Needed: 400 seals a year to go under the terminal box of an IP54 motor. The box's foot is 36 mm wide and runs from 18 mm behind the connector's centre line to 32 mm in front of it, with rear corners of 2.5 mm radius. From 18 mm in front of that line onward its lower side edges are rounded at 2.5 mm radius too, so its flat is only 31 mm wide there. It stands on a flat made of several housings, and the first seam crosses 20 mm in front of that line. Round the centre line the foot has a metal pad, 26 (lengthwise) x 24 mm with 4 mm corners and 0.8 mm high, which must touch the housing to carry earth. Four M3 screws inside the pad pull down with 8.8 kN together. Water must not reach the pad.

The screws have to bring the pad to metal, so the rubber must not use up their force. I cut 1 mm nitrile sheet, which the pad stops at 0.8.

A sheet that filled the foot round the pad would be about 1,190 mm² of rubber. Strips 2.5 mm wide come to about 640, and the squeeze takes an estimated 3 to 5 kN of the 8.8, still to be tested.

The strips form two windows. The rear one is a closed loop round the pad, and its front strip ends at 18 mm, 2 mm short of the seam, so the seal lies on one housing only. The front window leaves a rim that supports the overhang, mostly on its front strip: the side strips lie under the foot's rounded edges, which touch only their inner 1 mm.

The rear window is 31 mm square with 13.5 mm corners. These come within 0.3 mm of the pad's corners and centre the gasket while the box goes on.

CAD program (OpenSCAD, mm):

```openscad
// Box gasket. Strips as narrow as the box's wall, so that its screws can squeeze them: a closed loop on the brake housing, and a rim under the overhang.

$fn = 96;

GASKET = 1;
BOX_W = 36;
BOX_L = 50;
BOX_R = 2.5;
BOX_WALL = 2.5;
GASKET_WINDOW_R = 13.5;  // the corners of the box gasket's window, which centre it on the pad
BOX_ROOM = BOX_W - 2 * BOX_WALL;

// The box from above; the origin is on the connector's centre line.
module box_outline() {
    hull() {
        for (side = [-1, 1])
            translate([-BOX_W / 2 + BOX_R, side * (BOX_W / 2 - BOX_R)])
                circle(BOX_R);
        translate([0, -BOX_W / 2])
            square([BOX_L - BOX_W / 2, BOX_W]);
    }
}

module rounded_rectangle(length, width, r) {
    offset(r = r)
        square([length - 2 * r, width - 2 * r], center = true);
}

module gasket() {
    window_l = BOX_L - BOX_W - BOX_WALL;

    linear_extrude(GASKET)
        difference() {
            box_outline();
            rounded_rectangle(BOX_ROOM, BOX_ROOM, GASKET_WINDOW_R);
            translate([BOX_W / 2 + window_l / 2, 0])
                rounded_rectangle(window_l, BOX_ROOM, BOX_R);
        }
}

gasket();
```
